- Job: the face of a desk voice companion. It carries screen, microphones and main board as one unit.
- Datum: middle of the housing's lower front edge; x right, y back, z up, mm.
- Housing mouth: 45 square from z 1.5, corner radius 4.5, with a ledge at y 2.0 that leaves 44 open.
- Screen: 31.6 x 35 x 1.9, centre z 22.7, glass at y 2.0 on 0.3 bonding film; picture 27.7 square about z 24; ribbon leaves at the bottom.
- Microphone seals: 4.6 across, at x ±18.5, z 28.5, outside the screen's edge. They press on two wings of the bonding film, which roof the sound grooves and have a 2.2 hole under each seal.
- Microphone strip: front y 4.6, 1.2 thick, holes 2.0 at x ±18.5, z 22.5.
- Main board: front y 8.2, holes 2.0 at x ±18.1, z 6.1 and 37.3. Board and a carrier foot, 2.5 together, are clamped here.
- Key board: front edge y 6.5, z 41.7 to 43.7; must not slide forwards.
- Push on the face: 30 N. Yearly need: 3,000.

With all details on its back, the plate draws straight from a two-plate mould in ABS. It is 44.6 square, which leaves a 0.2 seam, and 1.7 thick, so the film brings the glass to its depth.

- The window is 29 square, 0.65 beyond the picture on each side.
- Sound holes of 1.7 sit close to the window at x ±16.3. Grooves 2.2 wide and 0.8 deep lead on to the seals at 18.5.
- A rim 2.2 high locates the screen with 0.2 play, is open 9 wide for the ribbon, and runs on round the seals.
- Bosses 3.6 across end at the two board planes. A 1.7 x 8 screw keeps 5.5 of thread, point included, in the main ones, a 1.7 x 4 keeps 2.8 in the strip's.
- Two ribs stop 0.3 short of the key board.
- The gate sits in a recess of the lower edge, behind the face, so its stub clears the housing.

CAD program (CadQuery, mm):

```python
"""Front plate."""

import math
import cadquery as cq

WIDTH = 48
HEIGHT = 48
CORNER = 6
MID = HEIGHT / 2
RIM = 1.5
WALL = 2
DRAFT = 0.6
INNER_X = WIDTH / 2 - WALL
RIB = 1  # rims, where they leave the plate
PLAY, LEAD_IN = 0.2, 0.3  # between a moulded face and what it locates, and the chamfer that leads it in
SLIDE_PLAY = 0.3  # round what slides in
PLATE_T, SEAM = 1.7, 0.2
WINDOW, WINDOW_R = 29, 0.6
MIC_HOLE_D, MIC_HOLE_X, MIC_Z = 1.7, 16.3, 28.5
DUCT_X, DUCT_W, DUCT_DEPTH = 16.3, 2.2, 0.8  # groove from each hole, past the screen's edge, to its microphone
GATE_RECESS = (5, 0.9, 0.4)  # in the lower edge, behind the face, so that what is left of the gate clears the shell
SCREEN_W, SCREEN_H, SCREEN_T, SCREEN_Z = 31.6, 35, 1.9, 22.7
GASKET_T = 0.3
GLASS_Y = PLATE_T + GASKET_T
PORT_X = 18.5
MIC_GASKET_D = 4.6
STRIP = (42.6, 12.8, 1.2)
STRIP_Y = 4.6
STRIP_SCREW_Z = 22.5
MAIN_Y = 8.2
MAIN_Z = 21.7
MAIN_NOTCH = (9, 1)
SCREW_X, SCREW_V = 18.1, 15.6
MAIN_HOLES = [(i * SCREW_X, k * SCREW_V) for i in (-1, 1) for k in (-1, 1)]
MAIN_SCREWS = [(x, MAIN_Z + v) for x, v in MAIN_HOLES]
PILOT_D = 1.4
BOSS_D = 3.6
STRIP_SCREW = 4
TIP_ROOM = 0.55
KEY_BOARD, KEY_BOARD_Y, KEY_BOARD_Z = (29, 15, 2), 14, 41.7
KEY_BOARD_FRONT = KEY_BOARD_Y - KEY_BOARD[1] / 2
KEY_STOP_X, KEY_STOP = 5, (1, 2.6)
Y = cq.Vector(0, 1, 0)
PLATE_PILOTS = [*[((x, MAIN_Y, z), -Y, MAIN_Y - PLATE_T) for x, z in MAIN_SCREWS],
                *[((x, STRIP_Y, STRIP_SCREW_Z), -Y, STRIP_SCREW - STRIP[2] + TIP_ROOM) for x in (-PORT_X, PORT_X)]]


def across(y, z=0):
    """The workplane across the body at depth y, centred at height z; it is drawn on in x and z, and a negative extrusion runs to the rear."""
    return cq.Workplane("XZ", origin=(0, y, z))


def lean(length, angle=DRAFT):
    """How far a drafted face moves over a length."""
    return length * math.tan(math.radians(angle))


def rounded(w, h, r):
    """A rectangle with rounded corners."""
    return cq.Sketch().rect(w, h).vertices().fillet(r)


def lead_in(y, z, w, h):
    """The chamfer at the mouth of a w x h pocket that runs from depth y to the front."""
    return across(y, z).rect(w + 2 * LEAD_IN, h + 2 * LEAD_IN).extrude(LEAD_IN, taper=45)


def ducts():
    """The sound ducts in the back of the front plate."""
    return (
        across(PLATE_T, MIC_Z)
        .pushPoints([(-(DUCT_X + PORT_X) / 2, 0), ((DUCT_X + PORT_X) / 2, 0)])
        .slot2D(PORT_X - DUCT_X + DUCT_W, DUCT_W)
        .extrude(DUCT_DEPTH)
    )


def gate_recess():
    return cq.Workplane(origin=(0, PLATE_T - GATE_RECESS[1] / 2, RIM + SEAM)).box(
        *GATE_RECESS, centered=(True, True, False)
    )


def make_rims():
    """Rim round the screen, open for its ribbon, and rims round the microphone gaskets, which also stiffen the ducts."""
    rim_y = GLASS_Y + SCREEN_T
    height = rim_y - PLATE_T
    flare = 2 * lean(height)  # what the pockets gain in width up to their mouths
    screen_w, screen_h = SCREEN_W + 2 * PLAY, SCREEN_H + 2 * PLAY
    gasket_d = MIC_GASKET_D + 2 * PLAY

    screen_rim = across(PLATE_T, SCREEN_Z).placeSketch(
        rounded(screen_w + 2 * RIB, screen_h + 2 * RIB, RIB)
    ).extrude(-height, taper=DRAFT)
    mic_rim = across(PLATE_T, MIC_Z).placeSketch(
        rounded(2 * (INNER_X - PLAY), gasket_d + 2 * RIB, MIC_GASKET_D / 2)
    ).extrude(-height, taper=DRAFT)

    screen = across(rim_y, SCREEN_Z).rect(screen_w + flare, screen_h + flare).extrude(height, taper=DRAFT)
    gaskets = (
        across(rim_y, MIC_Z)
        .slot2D(2 * PORT_X + gasket_d + flare, gasket_d + flare)
        .extrude(height, taper=DRAFT)
    )
    ribbon = across(rim_y).rect(MAIN_NOTCH[0] + flare, MID + flare).extrude(height, taper=DRAFT)

    return (
        screen_rim.union(mic_rim)
        .cut(screen)
        .cut(gaskets)
        .cut(ribbon)
        .cut(lead_in(rim_y, SCREEN_Z, screen_w, screen_h))
    )


def make_front_plate():
    inset = RIM + SEAM
    window = across(0, MID).rect(WINDOW, WINDOW).extrude(-PLATE_T).edges("|Y").fillet(WINDOW_R)
    mic_holes = (
        across(0, MIC_Z)
        .pushPoints([(-MIC_HOLE_X, 0), (MIC_HOLE_X, 0)])
        .circle(MIC_HOLE_D / 2)
        .extrude(-PLATE_T)
    )
    plate = (
        across(0, MID)
        .rect(WIDTH - 2 * inset, HEIGHT - 2 * inset)
        .extrude(-PLATE_T)
        .edges("|Y")
        .fillet(CORNER - inset)
        .cut(window)
        .cut(mic_holes)
        .cut(ducts())
        .cut(gate_recess())
        .union(make_rims())
    )

    # Bosses for the main board and the microphone strip
    for mouth, way, _ in PLATE_PILOTS:
        length = mouth[1] - PLATE_T
        boss = cq.Solid.makeCone(BOSS_D / 2, BOSS_D / 2 + lean(length), length, cq.Vector(mouth), way)
        plate = plate.union(cq.Workplane(obj=boss))

    # Pilot holes, each with its draft and its lead-in
    for mouth, way, depth in PLATE_PILOTS:
        start = cq.Vector(mouth)
        hole = cq.Solid.makeCone(PILOT_D / 2, PILOT_D / 2 - lean(depth), depth, start, way)
        funnel = cq.Solid.makeCone(PILOT_D / 2 + LEAD_IN, PILOT_D / 2 - LEAD_IN, 2 * LEAD_IN, start, way)
        plate = plate.cut(cq.Workplane(obj=hole)).cut(cq.Workplane(obj=funnel))

    # Ribs that keep the key board in its rails
    length = KEY_BOARD_FRONT - SLIDE_PLAY - PLATE_T
    stops = (
        across(PLATE_T, KEY_BOARD_Z + KEY_BOARD[2] / 2)
        .pushPoints([(-KEY_STOP_X, 0), (KEY_STOP_X, 0)])
        .rect(KEY_STOP[0] + 2 * lean(length), KEY_STOP[1] + 2 * lean(length))
        .extrude(-length, taper=DRAFT)
    )
    return plate.union(stops)


result = make_front_plate()
```
